Four pillars hold a mixer's motor plate above its base.
- The plate's underside is 35 mm above the base.
- The pillars stand at (±30, ±55) mm from the motor's axis. Base and plate each have a 6.6 mm hole for an M6 screw at these points.
- The motor's flange, 80 mm square, hangs between them.
- The drive shakes the plate with up to 380 N sideways, in a direction that turns at 2,500 rpm. It also tips it with about 75 N m, reckoned at the base.
- It is dry inside the housing, apart from the odd leak.

Needed: 4,800 a year.

The 35 mm height is given; diameter and ends are open. I use 14 mm round bar in free-cutting steel, turned, tapped and zinc plated. It stays 8 mm clear of the motor's flange.

Tipping puts 75 N m / (2 x 0.06 m) = 625 N on each pillar across the narrow side, and about 710 N on one at the worst angle. Sideways force adds 95 N. Where the M6 thread hollows it, the section has a modulus of 260 mm³. Bending is then 95 x 35 / 260, about 13 MPa, and the axial load adds 6 MPa. Strength is no concern; the wide ends serve to seat the plate squarely.

Both ends have the same blind thread, 12 mm deep with the drill going to 15, so the pillar fits either way up. About 3 mm of solid metal remains between the drill points. Edges are chamfered 0.5 mm so that no burr lifts the plate off its seat.

The part in build123d (millimetres):

```python
"""Pillar."""

from math import radians, tan
from build123d import *

PILLAR_D = 14
PILLAR_L = 35
TAP_DRILL = {3: 2.5, 4: 3.3, 5: 4.2, 6: 5, 8: 6.8}
BLIND = {4: (10, 13), 5: (10, 13), 6: (12, 15), 8: (22, 26)}  # depth of thread and of drill
UP = (Align.CENTER, Align.CENTER, Align.MIN)


def turned(outline):
    """A round body from its (r, z) outline."""
    with BuildPart() as body:
        with BuildSketch(Plane.XZ):
            Polygon(*outline, align=None)
        revolve(axis=Axis.Z)
    return body.part


def tapped(d):
    """A blind tapped hole going down from z = 0, with its drill's point."""
    thread, drill = BLIND[d]
    core = TAP_DRILL[d] / 2
    return turned([(0, 0), (d / 2, 0), (d / 2, -thread), (core, -thread), (core, -drill), (0, -drill - core * tan(radians(20)))])


with BuildPart() as pillar:
    Cylinder(PILLAR_D / 2, PILLAR_L, align=UP)
    chamfer(pillar.edges().filter_by(GeomType.CIRCLE), 0.5)
    with Locations((0, 0, PILLAR_L), Rot(180, 0, 0)):
        add(tapped(6), mode=Mode.SUBTRACT)

result = pillar.part
```
